A robot vacuum pulls itself over carpet and hard floors with this tyre, whose rolling diameter of 70 mm sets its speed and distance readings. It sits on an ABS hub 16 mm wide; measured from the hub's side, the rim's channel has its bed at radius 27.8 mm from 1.8 to 14.2 mm, flanges to radius 30.6 mm, and two opposite ribs across it that rise to radius 29.6 mm, and a fixed fender passes at radius 36.5 mm. The tyre carries 18 N, drives with 0.15 N m and sees 1.2 N m if the wheel is stalled; plan for 200,000 a year.

Grip and a steady diameter both matter, so the tyre is a soft but solid ring of TPE. It is injection moulded straight onto the hub, so it fills the channel with no fitting step. The flanges hold it sideways.

The two ribs carry the torque. At a stall each takes 1.2 / (2 x 0.0287) = 21 N over about 1.8 x 12.4 mm, which is 0.9 MPa and does not rely on the bond.

The tread has 18 notches along each edge, 7 mm wide at the surface, to bite into carpet. They are 2.8 mm deep, which leaves 1.6 mm of rubber over the flanges. Each row runs to the middle, and the rows are half a pitch apart, so a lug stands beside each notch and the wheel rolls evenly. A crown of 0.15 mm puts the full 70 mm at the centre line, and the shoulders are bevelled by 0.7 mm.

The part in CadQuery (millimetres):

```python
"""Tyre. The wheel's axis is z, and the side of the hub from which the channel is measured lies at z = 4.5."""

import cadquery as cq

DRAFT = 1
WHEEL_D = 70
WHEEL_Z = (4.5, 20.5)
LUGS = 18
NOTCH = (2.8, 5.2, 7)  # depth, width at its floor, width at the tread
CROWN = 0.15
SHOULDER = 0.7
RIM_R = (26.2, 27.8, 30.6)  # bore, bed of the tyre, flanges
WHEEL_MID = sum(WHEEL_Z) / 2


def tyre_bed():
    """The channel between the rim's flanges, which the tyre fills."""
    (z0, z1), (_, bed, flange) = WHEEL_Z, RIM_R
    return [(flange, z0 + 1.3), (bed, z0 + 1.8), (bed, z1 - 1.8), (flange, z1 - 1.3)]


def tyre_key(way):
    """A rib across the channel, which the tyre's torque bears on."""
    (z0, z1), (_, bed, flange) = WHEEL_Z, RIM_R
    return (
        cq.Workplane("XY", origin=(0, 0, z0 + 1))
        .polyline([(way * (bed - 0.5), -0.9), (way * (flange - 1), -0.7), (way * (flange - 1), 0.7), (way * (bed - 0.5), 0.9)])
        .close()
        .extrude(z1 - z0 - 2)
    )


def tread_notches():
    """Two rows of notches, half a pitch apart."""
    depth, narrow, wide = NOTCH
    floor = WHEEL_D / 2 - depth
    outer = wide / 2 + (wide - narrow) / 2 / depth
    lower = (
        cq.Workplane("XY", origin=(0, 0, WHEEL_Z[0]))
        .polyline([(0, -narrow / 2), (depth + 1, -outer), (depth + 1, outer), (0, narrow / 2)])
        .close()
        .extrude(WHEEL_MID - WHEEL_Z[0], taper=DRAFT)
    )
    upper = lower.mirror("XY", (0, 0, WHEEL_MID))
    return [
        cq.Workplane("XY")
        .polarArray(floor, 360 * shift / LUGS, 360, LUGS)
        .eachpoint(lambda loc, notch=row.val(): notch.moved(loc))
        for row, shift in ((lower, 0.5), (upper, 0))
    ]


def make_tyre():
    (z0, z1), r, edge = WHEEL_Z, WHEEL_D / 2, WHEEL_D / 2 - CROWN
    tyre = (
        cq.Workplane("XZ")
        .polyline([(RIM_R[2], z0), (edge - SHOULDER, z0), (edge, z0 + SHOULDER), (r, WHEEL_MID), (edge, z1 - SHOULDER), (edge - SHOULDER, z1), (RIM_R[2], z1), *tyre_bed()[::-1]])
        .close()
        .revolve(360, (0, 0), (0, 1))
    )
    for row in tread_notches():
        tyre = tyre.cut(row)
    for way in (-1, 1):
        tyre = tyre.cut(tyre_key(way))
    return tyre


result = make_tyre()
```
